Datum: the tip of an M4 x 0.7 screw, which presses on a fixed copper tongue. Sizes in mm.
- Task: ride on the screw and squeeze a wire of 1.5 to 10 mm² against the tongue's far face, with 1.9 kN at 1.5 Nm.
- Tongue: 5.3 wide, 0.8 thick, running through from top to bottom.
- Opening wanted behind the tongue: 5.5. Travel to shut: about 5.35.
- Shaft: 7.85 wide, and 4.1 above and below the screw's axis. Its walls stop rotation.
- Wires enter from below through a mouth 5.8 wide that reaches 9.15 behind the tip. The mouth's wall ends 6.2 below the axis, and the space between it and the shaft is free to 15 behind the tip.
- A wire must not be able to enter behind the clamp when it is shut.
- Indoor air, some damp.
- Quantity: 800,000 a year.

What decides this part is thread length. One 1 mm sheet gives less than two turns of M4, so I fold three laps over each other and tap them together for 3.1 mm. The third lap is a tab that also locks the seam.

The cage is stamped and folded from DC01, 7.6 mm wide and 8 mm long, leaving 5.6 mm inside for the tongue. The thinnest wire is the hardest on the floor, as it presses only on the middle: the bending stress is about 1,880 x 5.6 / 8 / 1.33 ≈ 990 MPa. Soft DC01 would yield, so the cage is case hardened after tapping, then zinc plated against rust.

A 3.8 mm wide apron bends backwards from the floor, below the shaft. It travels with the cage, and when the clamp is shut it covers the mouth behind it but for 0.3 mm at the end and 1 mm on each side. Even the thinnest wire, 1.4 mm across, then cannot go in behind the floor.

CAD program (CadQuery, mm):

```python
"""Cage."""

import cadquery as cq

SHOULDER = -41.5
WELL_DEPTH = 3.4
HEAD_HEIGHT = 2.6
THREAD = 4
SHANK = 10.1
CAGE_T, CAGE_R, CAGE_WIDTH, CAGE_LENGTH, LAP_GAP, LAP_SIZE = 1, 0.5, 7.6, 8, 0.05, 7
TAB_WIDTH, APRON_LENGTH, WIRE_GAP, TONGUE_GAP = 3.8, 7.9, 5.5, 0.2
TIP_Y = SHOULDER + WELL_DEPTH + 0.15 + HEAD_HEIGHT + SHANK
STRIP_T = 0.8
CAGE_BACK = TIP_Y + STRIP_T + WIRE_GAP + CAGE_T


def round_corners(body, corners, radius):
    """Fillet the edges whose middles lie at the given points."""
    edges = [body.edges(cq.selectors.NearestToPointSelector(p)).val() for p in corners]
    return body.newObject(edges).fillet(radius)


HALF_T = CAGE_T / 2
CAGE_SIDE, FLOOR_Y = (CAGE_WIDTH - CAGE_T) / 2, CAGE_BACK - TIP_Y - CAGE_T / 2
LAPS = [-TONGUE_GAP - CAGE_T / 2 - k * (CAGE_T + LAP_GAP) for k in range(3)]  # three layers, closed tight and tapped as one
INSIDE, OUTSIDE = CAGE_SIDE - HALF_T, CAGE_SIDE + HALF_T
CAGE_INNER = [(-INSIDE, LAPS[0] + HALF_T), (-INSIDE, FLOOR_Y - HALF_T), (INSIDE, FLOOR_Y - HALF_T), (INSIDE, LAPS[1] + HALF_T)]
CAGE_OUTER = [(OUTSIDE, LAPS[1] - HALF_T), (OUTSIDE, FLOOR_Y + HALF_T), (-OUTSIDE, FLOOR_Y + HALF_T), (-OUTSIDE, LAPS[0] - HALF_T)]
TAB_Z = -CAGE_LENGTH / 2 - 0.2  # where the two tabs begin to bend
APRON_Z = TAB_Z - CAGE_R - CAGE_T / 2

cage = (
    cq.Workplane("XY")
    .workplane(offset=-CAGE_LENGTH / 2)
    .polyline(
        [(CAGE_SIDE - 0.8, LAPS[0] + HALF_T)]
        + CAGE_INNER
        + [(-CAGE_WIDTH / 2, LAPS[1] + HALF_T), (-CAGE_WIDTH / 2, LAPS[1] - HALF_T)]
        + CAGE_OUTER
        + [(CAGE_SIDE - 0.8, LAPS[0] - HALF_T)]
    )
    .close()
    .extrude(CAGE_LENGTH)
)
cage = round_corners(cage, [(x, y, 0) for x, y in CAGE_INNER], CAGE_R)
cage = round_corners(cage, [(x, y, 0) for x, y in CAGE_OUTER], CAGE_R + CAGE_T)

# the apron shuts the mouth behind the cage
apron = (
    cq.Workplane("YZ")
    .workplane(offset=-TAB_WIDTH / 2)
    .polyline([
        (FLOOR_Y - HALF_T, 0),
        (FLOOR_Y - HALF_T, APRON_Z - HALF_T),
        (FLOOR_Y + APRON_LENGTH - HALF_T, APRON_Z - HALF_T),
        (FLOOR_Y + APRON_LENGTH - HALF_T, APRON_Z + HALF_T),
        (FLOOR_Y + HALF_T, APRON_Z + HALF_T),
        (FLOOR_Y + HALF_T, 0),
    ])
    .close()
    .extrude(TAB_WIDTH)
)
apron = round_corners(apron, [(0, FLOOR_Y + HALF_T, APRON_Z + HALF_T)], CAGE_R)
apron = round_corners(apron, [(0, FLOOR_Y - HALF_T, APRON_Z - HALF_T)], CAGE_R + CAGE_T)

# a tab of the inner lap folds over the outer one and locks the seam
TAB_R = (LAPS[0] - LAPS[2]) / 2
tab = (
    cq.Workplane("YZ")
    .workplane(offset=-TAB_WIDTH / 2)
    .moveTo(LAPS[0] + HALF_T, 0)
    .lineTo(LAPS[0] + HALF_T, TAB_Z)
    .threePointArc((LAPS[1], TAB_Z - TAB_R - HALF_T), (LAPS[2] - HALF_T, TAB_Z))
    .lineTo(LAPS[2] - HALF_T, 0)
    .lineTo(LAPS[2] + HALF_T, 0)
    .lineTo(LAPS[2] + HALF_T, TAB_Z)
    .threePointArc((LAPS[1], TAB_Z - TAB_R + HALF_T), (LAPS[0] - HALF_T, TAB_Z))
    .lineTo(LAPS[0] - HALF_T, 0)
    .close()
    .extrude(TAB_WIDTH)
)

outer_lap = cq.Workplane("XY", origin=(0, LAPS[2], 0)).box(LAP_SIZE, CAGE_T, LAP_SIZE)
thread = cq.Workplane("XZ").circle(THREAD / 2).extrude(SHANK)

result = cage.union(apron).union(tab).union(outer_lap).cut(thread)
```
